- Keeps air from leaking past the fasteners of a suction socket.
- Each fastener is a post with a 5 mm barrel and an M4 screw that meets it from the other side. Both heads are 10 mm in diameter and flat underneath.
- One gasket lies under each head, on a plastic wall with a 5.2 mm hole.
- Tightened, the gap between head and wall is 0.8 mm.
- Pressure difference: less than 1 bar.
- Sweat, skin contact and washing. It is replaced when the socket is taken apart.
- Two fasteners in each leg: 12,000 gaskets a year.

A flat ring is enough, since the head is flat, the wall under it nearly so, and the pressure is low. Silicone stands sweat and washing, is kind to skin and stays soft, so it seals without denting the plastic wall.

The sheet is 1 mm thick. In the 0.8 mm gap it is squeezed by a fifth, which takes up small waves in the wall. The 5 mm bore fits the post's barrel. The outside is 9 mm, so the ring stays 0.5 mm inside the head's edge and has room to spread.

At 12,000 a year, rings are die-cut from sheet, with no mould to pay for. The same ring serves under post and screw, so the clinic stocks one size.

The model, in build123d:

```python
"""Post gasket."""

from build123d import *

BINDING_D = 5
BINDING_HEAD = 10
GASKET_T = 1


def half_section(*corners):
    """Half section of a turned piece through (diameter, z); a third number is the radius of the arc that ends there."""
    with BuildSketch(Plane.XZ) as half:
        with BuildLine():
            for a, b in zip(corners, corners[1:] + corners[:1]):
                if len(b) == 3:
                    RadiusArc((a[0] / 2, a[1]), (b[0] / 2, b[1]), b[2])
                else:
                    Line((a[0] / 2, a[1]), (b[0] / 2, b[1]))
        make_face()
    return half.sketch


def band(inner, outer, z, height):
    """Half section of a plain ring or groove."""
    return half_section((inner, z), (outer, z), (outer, z + height), (inner, z + height))


bore = BINDING_D
outside = BINDING_HEAD - 1
high = GASKET_T

with BuildPart() as ring:
    revolve(band(bore, outside, 0, high), Axis.Z)

result = ring.part
```
